The owner of a robot mower sets the cutting height by turning this knob through 150 degrees, with seven evenly spaced settings. It needs a pointer and a clear feel at each step. 20,000 a year; outdoors, under a hatch.

Datum: the deck round the spindle, on the spindle's axis. The spindle is 20 mm round up to z 4, then 9 mm square up to z 13, with a pilot for a 3.5 mm screw in its end. An O-ring lies in a gland of 24.2 mm in the deck and must not climb out. A sprung 5 mm ball stands in the deck 30.75 mm from the axis, straight behind it. It rises to z 1.1, can sink by 1 mm, and pushes up with 5 to 7 N. Seven marks on the deck, 34 to 40 mm from the axis, run from 15 to 165 degrees, counted from the mower's left (+x) toward its rear (+y). At each setting a flat of the square faces that setting's mark.

The cutter's weight turns the spindle back with up to 0.1 N m; turning takes about 0.5 N m. A wall stands 45 mm behind the axis, and the hatch closes 22 mm above the deck.

The steps must hold 0.1 N m without help from friction. I cut seven V notches, 25 degrees apart, into the underside of the rim, with flanks at 35 degrees. At its weakest, 5 N, the ball resists with 5 x tan 35 x 0.031 = 0.11 N m, which is just enough and still easy to turn.

The ball's circle sets the rim, 2.5 mm wide, and so the diameter of 64 mm. At 0.5 N m the fingers push with about 8 N on each side, and 23 raised beads give them grip. A nose on the rim is the pointer and reaches about 35 mm, short of the wall.

The knob is an ASA moulding, for sunlight, with a 2.5 mm skin. It is 15 mm tall and runs 0.5 mm above the deck. A socket of 9.15 mm fits the square, a screw through the top holds it, and an inner ring stands over the O-ring and keeps it in its gland.

The part in FreeCAD (millimetres):

```python
"""Height knob. Its pointer is at +x, and the deck, the brief's z 0, lies at z = 199."""

import math
import FreeCAD as App
import Part
from FreeCAD import Vector

CLEAR = 3.9
BOSS_DRAFT = 0.6
KNOB_DECK = 199
KNOB_TURN = 150
SETTINGS = 7
SPINDLE_D = 20
SPINDLE_TOP = 203
KNOB_R = 32
KNOB_TOP = 214.5
BALL_D = 5
BALL_Z = KNOB_DECK - 1.4
DETENT_FLANK = 35


def tan(degrees):
    return math.tan(math.radians(degrees))


def polar(r, degrees):
    return r * math.cos(math.radians(degrees)), r * math.sin(math.radians(degrees))


def ring_of(r, count, start=0):
    return [polar(r, start + 360 * k / count) for k in range(count)]


def boss(x, y, root, tip, d):
    """A drafted boss that is d across at its tip."""
    height = tip - root
    return Part.makeCone(d / 2 + height * tan(BOSS_DRAFT), d / 2, height, Vector(x, y, root))


def rect(w, l, r=0, x=0, y=0):
    return [(x + i * w / 2, y + k * l / 2, r) for i, k in ((1, -1), (1, 1), (-1, 1), (-1, -1))]


def outline(corners, z, inset=0.0):
    """A closed outline through convex corners (x, y, radius), counter-clockwise, moved inward by inset."""
    points, bends = [Vector(c[0], c[1], z) for c in corners], []
    for k, corner in enumerate(corners):
        u = (points[k] - points[k - 1]).normalize()
        v = (points[(k + 1) % len(points)] - points[k]).normalize()
        at = points[k] + Vector(-u.y - v.y, u.x + v.x, 0) * (inset / (1 + u.dot(v)))
        if len(corner) < 3 or not corner[2]:
            bends.append([at])
            continue
        r, half = max(corner[2] - inset, 0.4), math.acos(u.dot(v)) / 2
        middle = at + (v - u).normalize() * (r / math.cos(half) - r)
        bends.append([at - u * (r * math.tan(half)), middle, at + v * (r * math.tan(half))])
    edges = []
    for before, bend in zip(bends[-1:] + bends, bends):
        edges.append(Part.LineSegment(before[-1], bend[0]).toShape())
        if len(bend) > 1:
            edges.append(Part.Arc(*bend).toShape())
    return Part.Wire(edges)


def drafted(corners, z0, z1, draft=1.0):
    """An outline at z0, drawn to z1 and narrowing on the way by draft."""
    return Part.makeLoft([outline(corners, z0), outline(corners, z1, abs(z1 - z0) * tan(draft))], True, True)


def turned(profile):
    """A solid of revolution about z from points (radius, z)."""
    points = [Vector(r, 0, z) for r, z in profile]
    face = Part.Face(Part.makePolygon(points + points[:1]))
    return face.revolve(Vector(0, 0, 0), Vector(0, 0, 1), 360)


CAM_POST_AT = (KNOB_TURN + 180) / 2
BRIDGE_AT = CAM_POST_AT - KNOB_TURN


def knob_detents():
    """V notches for the ball."""
    apex = BALL_Z + (BALL_D / 2 + 0.01) / math.cos(math.radians(DETENT_FLANK))
    low = apex - 3 * tan(DETENT_FLANK)
    points = [Vector(KNOB_R - 4, y, z) for y, z in ((0, apex), (-3, low), (3, low), (0, apex))]
    notch = Part.Face(Part.makePolygon(points)).extrude(Vector(9, 0, 0))
    return [notch.rotated(Vector(0, 0, 0), Vector(0, 0, 1), 90 - BRIDGE_AT - KNOB_TURN * k / (SETTINGS - 1)) for k in range(SETTINGS)]


foot, under = KNOB_DECK + 0.5, KNOB_TOP - 2.5
knob = turned([(KNOB_R - 2.5, foot), (KNOB_R, foot), (KNOB_R - 0.3, KNOB_TOP - 1), (KNOB_R - 1.3, KNOB_TOP), (0, KNOB_TOP), (0, under), (KNOB_R - 2.8, under)])
collar = turned([(SPINDLE_D / 2 + 0.6, foot), (SPINDLE_D / 2 + 2.4, foot), (SPINDLE_D / 2 + 2.6, under), (SPINDLE_D / 2 + 0.4, under)])  # keeps the O-ring in
knob = knob.fuse(collar).removeSplitter()
inside_corners = [e for e in knob.Edges if abs(e.CenterOfMass.z - under) < 0.01]
knob = knob.makeFillet((KNOB_TOP - under) / 2, inside_corners)
knob = knob.fuse(drafted(rect(13.2, 13.2, 2), under, SPINDLE_TOP + 0.3, BOSS_DRAFT)).removeSplitter()
knob = knob.cut(drafted(rect(9.15, 9.15, 1), SPINDLE_TOP, under, BOSS_DRAFT))
knob = knob.multiFuse([boss(x, y, foot, KNOB_TOP - 2, 2.4) for x, y in ring_of(KNOB_R - 0.2, 24)[1:]]).removeSplitter()  # grip
knob = knob.fuse(drafted([(KNOB_R + 3.5, 0, 0.6), (KNOB_R - 1, 2.6), (KNOB_R - 1, -2.6)], foot, foot + 6, 2)).removeSplitter()
knob = knob.cut(Part.makeCylinder(CLEAR / 2, KNOB_TOP - under, Vector(0, 0, under)))
for notch in knob_detents():
    knob = knob.cut(notch)

result = knob.removeSplitter()
Part.show(result)
```
